- Cools the vision computer of a drone, 12 W, in a vented upper deck.
- Sits on the computer's shield can: a flat face 31 mm (x) by 54 mm (y). Datum: centre of that face.
- Two 25 mm fans side by side, ahead of the can, move air along y.
- A lamp in the roof comes down to 16 mm above the can.
- The can has no screw holes, and takes no load beyond a light part's weight.
- Filtered air, some damp.
- Needed: 100 a year.

The air runs along y, so straight fins along y suit it, and a straight-finned section is what an extrusion gives. Sawing 54 mm lengths from a stock-type profile in 6063 needs no machining of fins.

The base covers the can exactly, 31 x 54 mm, and is 2 mm thick. Seven fins of 1.3 mm leave gaps of 3.65 mm. They offer, with the base between them, about 9,200 mm² to the air, 5.5 times the bare can.

Height is 12 mm overall, which leaves 4 mm under the lamp. With no screw holes in the can, the sink is held by thermal adhesive, so its underside stays plain and flat.

The part in CadQuery (millimetres):

```python
"""Heat sink."""

import cadquery as cq

SINK, FINS = (31, 54, 12), 7

w, length, h = SINK
sink = (
    cq.Workplane("XY")
    .box(w, length, 2, centered=(True, True, False))
    .rarray((w - 1.3) / (FINS - 1), 1, FINS, 1)
    .rect(1.3, length)
    .extrude(h)
)

result = sink
```
